Two of these arms carry each motor of a racing quadcopter, meeting in a V under it. Measure x along the arm from the point where its outer face would meet that of the next arm at the root, and z up from the lower centre plate's top face, in mm.

- Centre plates: 17 apart, 3 thick, with slots at x 3.4 to 8.6, 3.2 wide.
- A post and a clamp grip the faces from x 2 to 6.
- Motor plate: underside at z 12, 3 thick, slot at x 64.4 to 68.6, 3.2 wide. A lower cage plate lies at z 0.
- M3 cross screw at x 61.5, z 6.
- The partner arm closes in at the tip: end before x 78.
- Motor axis at x 81.7, in the arm's plane. Load: 7 N upward there.
- The propeller blows down on it, so keep it narrow from above, and light.
- On half of them, a cable guard is taped to the outer face, x 28 to 48.

Needed: 12,000 a year, for left and right positions.

Seen from above the arm must be thin, yet it bends vertically. A 3 mm plate standing on edge suits both. I rout it from phenolic laminate; with no features particular to one face, the same piece serves left and right.

The bending moment just outside the root tabs is 7 x (81.7 - 8.5) = 512 N mm. With the relief holes taken off, 15.4 mm of depth remains, so stress is 512 / 119 = 4.3 MPa. That leaves room to save mass: the depth tapers from 17 to 12 mm, and six triangular windows leave an upper chord of about 3 mm, a lower one of at least 4.2 mm and webs of about 2 mm. Window corners have 0.8 mm radii for the cutter and against cracking.

Tabs go up and down at the root and up at the tip, with 0.5 mm chamfers to find their slots. Holes of 1.6 mm relieve their corners so the shoulders sit flat. There are also two narrow upright slots. The arm stops at x = 74.5 mm.

The model, in FreeCAD:

```python
"""Arm, drawn lying flat: x is the brief's x and the arm starts at 2; y is the brief's z; z runs through the thickness."""

import FreeCAD as App
import Part
from FreeCAD import Vector

CLEAR_M3 = 3.2
RELIEF_D = 1.6  # drilled at the inside corners of the tabs
PLATE_T, ROOT_H, TIP_H = 3, 17, 12
ARM_T = 3
ARM_START, ARM_END, TAPER = 2, 74.5, (14, 57)
TAB, TIP_TAB = (3.5, 8.5), (64.5, 68.5)  # into the centre plates, and into the motor plate, which it keeps from turning
TAB_LEAD_IN = 0.5
TIP_SCREW_U = 61.5
TIE_SLOT = (11.3, 9, 8, 2)  # along, up, height, width
TIP_SLOT = (57.2, 6.8, 4, 1.8)
WINDOW_R = 0.8
ARM_WINDOWS = [[(14.5, 4.2), (24, 4.2), (14.5, 14.4)], [(18.3, 13.4), (28, 3.4), (28, 12.2)],
               [(30.4, 11.9), (30.4, 3.4), (38, 11)], [(34, 4.2), (42, 4.2), (42, 12)],
               [(44.3, 4.2), (51, 4.2), (44.3, 11.4)], [(48.6, 10), (54.4, 3.6), (54.4, 9.3)]]


def outline(points):
    """A polygon where it is drawn."""
    return Part.Face(Part.makePolygon([Vector(x, y, 0) for x, y in [*points, points[0]]]))


def rounded(points, radius):
    prism = outline(points).extrude(Vector(0, 0, ARM_T))
    upright = [e for e in prism.Edges if e.BoundBox.ZLength > ARM_T / 2]
    return prism.makeFillet(radius, upright)


def slot(u, z, height, width):
    r = width / 2
    low, high = z - height / 2 + r, z + height / 2 - r
    a, b = Vector(u + r, low, 0), Vector(u + r, high, 0)
    c, d = Vector(u - r, high, 0), Vector(u - r, low, 0)
    wire = Part.Wire([
        Part.LineSegment(a, b).toShape(),
        Part.Arc(b, Vector(u, high + r, 0), c).toShape(),
        Part.LineSegment(c, d).toShape(),
        Part.Arc(d, Vector(u, low - r, 0), a).toShape(),
    ])
    return Part.Face(wire).extrude(Vector(0, 0, ARM_T))


def hole(u, z, diameter):
    return Part.makeCylinder(diameter / 2, ARM_T, Vector(u, z, 0))


def tab(span, foot, way):
    """Corners of a chamfered tab that stands through a plate, up (1) or down (-1), in anticlockwise order."""
    (start, end), tip = span, foot + way * PLATE_T
    neck = tip - way * TAB_LEAD_IN
    return [(start, foot), (start, neck), (start + TAB_LEAD_IN, tip), (end - TAB_LEAD_IN, tip), (end, neck), (end, foot)][::-way]


ARM_RELIEFS = [*[(u, z) for u in TAB for z in (0, ROOT_H)], *[(u, TIP_H) for u in TIP_TAB]]
ARM_OUTLINE = [(ARM_START, 0), *tab(TAB, 0, -1), (ARM_END, 0), (ARM_END, TIP_H), *tab(TIP_TAB, TIP_H, 1), (TAPER[1], TIP_H), (TAPER[0], ROOT_H), *tab(TAB, ROOT_H, 1), (ARM_START, ROOT_H)]


def arm_windows():
    windows = [rounded(corners, WINDOW_R) for corners in ARM_WINDOWS]
    return windows + [slot(*sizes) for sizes in (TIE_SLOT, TIP_SLOT)]


arm = outline(ARM_OUTLINE).extrude(Vector(0, 0, ARM_T))
arm = arm.cut(arm_windows())
arm = arm.cut([hole(u, z, RELIEF_D) for u, z in ARM_RELIEFS])
arm = arm.cut(hole(TIP_SCREW_U, TIP_H / 2, CLEAR_M3))

result = arm
Part.show(result)
```
